- Keeps fingers and steel slivers out of a floor tray that holds a machine's power and signal leads.
- Tray: a folded channel, 200 wide outside, 100 high and 1,970 long, in 2 mm sheet. Its covers lie end to end.
- Fixing: four bare M4 threads in the tray's side walls, 90 above its underside and 150 from each end.
- The cover must come off only with a tool, and must be earthed through its fixings.
- Not meant to be stepped on.
- Oil mist, indoors.
- Quantity: 400 a year.

Earthing through the screws decides the material: galvanised DX51D conducts at its surface and needs no paint, so nothing has to be masked or scraped bare.

The cover is a 2 mm sheet, laser-cut and folded into a shallow channel that goes over the tray. It is 201 mm wide inside: at 200 mm, the same as the tray's outside, it would have no clearance for the tolerance of the folds. Its top lies 2 mm above the tray's walls, which keeps the walls out of the inside radius of the bends. The lips hang 22 mm below the top's underside and overlap the walls by 20 mm, so slivers can't fall straight in at the sides. The screw holes sit 12 mm down the lips, with 10 mm from their centres to the edge.

The holes are 5 mm for M4 screws, which takes up the tolerance of two folded parts. At 1,968 mm the cover leaves 1 mm free at each end. Between two covers that makes a slit of 2 mm across the tray, through which slivers would fall onto the leads. A galvanised strip, 196 x 40 mm and 1 mm thick, closes it from below. It is riveted under one end of the top, and its free 20 mm bridge the slit and reach 18 mm under the next cover, 1 mm above the tray's walls. That next cover goes on after this one and comes off before it. The three 3.2 mm steel rivets have closed ends, so that no broken mandrel drops onto the leads.

The model, in FreeCAD:

```python
"""Tray cover. Its screws keep fingers out, and earth it through its bare zinc.

z = 0 is the underside of its top, 102 above the tray's underside."""

import math

import FreeCAD as App
import Part
from FreeCAD import Vector

TRAY_W = 200
TRAY_H = 100
TRAY_L = 1970
COVER_T, COVER_LIP, COVER_END, COVER_SCREW_Z, COVER_HOLE_D = 2, 22, 150, 90, 5
COVER_PLAY = 1  # over the tray's width, for the tolerance of the folds
STRIP_W, STRIP_L, STRIP_T = 196, 40, 1  # riveted under one end, it closes the slit before the next cover
RIVET_HOLE_D, RIVETS = 3.3, [(x, TRAY_L / 2 - 11) for x in (-80, 0, 80)]
X, Y, Z = Vector(1, 0, 0), Vector(0, 1, 0), Vector(0, 0, 1)


def bent(x, z0, z1, r):
    """The edges of a line up at -x, across at z1 and down at x, with bends of radius r."""
    k = r * (1 - math.sqrt(0.5))
    a, b = Vector(-x, 0, z0), Vector(-x, 0, z1 - r)
    c, d = Vector(-x + r, 0, z1), Vector(x - r, 0, z1)
    e, f = Vector(x, 0, z1 - r), Vector(x, 0, z0)
    return [
        Part.makeLine(a, b),
        Part.Arc(b, Vector(-x + k, 0, z1 - k), c).toShape(),
        Part.makeLine(c, d),
        Part.Arc(d, Vector(x - k, 0, z1 - k), e).toShape(),
        Part.makeLine(e, f),
    ]


def folded(side, lip, top, t):
    """The section of sheet t thick whose middle runs at side and top, with square bends of inner radius t."""
    outer, inner = side + t / 2, side - t / 2
    edges = bent(outer, -lip, top + t / 2, 2 * t) + bent(inner, -lip, top - t / 2, t)
    for way in (-1, 1):
        edges.append(Part.makeLine(Vector(way * outer, 0, -lip), Vector(way * inner, 0, -lip)))
    return Part.Face(Part.Wire(Part.sortEdges(edges)[0]))


COVER_HOLES = [way * (TRAY_L / 2 - COVER_END) for way in (-1, 1)]  # in a tray's walls
COVER_Z = TRAY_H + COVER_T  # its underside, which leaves room for its bends
COVER_SCREWS = [(y, COVER_SCREW_Z - COVER_Z) for y in COVER_HOLES]

side, top = (TRAY_W + COVER_PLAY + COVER_T) / 2, COVER_T / 2
length = 2 * (TRAY_L / 2 - 1)
section = folded(side, COVER_LIP, top, COVER_T)
cover = section.translated(Y * (-length / 2)).extrude(Y * length)

# half of the strip stands out past the cover's end
strip = Part.makeBox(STRIP_W, STRIP_L, STRIP_T, Vector(-STRIP_W / 2, length / 2 - STRIP_L / 2, -STRIP_T))
cover = cover.fuse(strip).removeSplitter()

holes = [Part.makeCylinder(COVER_HOLE_D / 2, 2 * TRAY_W, Vector(-TRAY_W, y, z), X) for y, z in COVER_SCREWS]
holes += [Part.makeCylinder(RIVET_HOLE_D / 2, STRIP_T + COVER_T + 2, Vector(x, y, -STRIP_T - 1), Z) for x, y in RIVETS]
cover = cover.cut(holes).removeSplitter()

result = cover
Part.show(result)
```
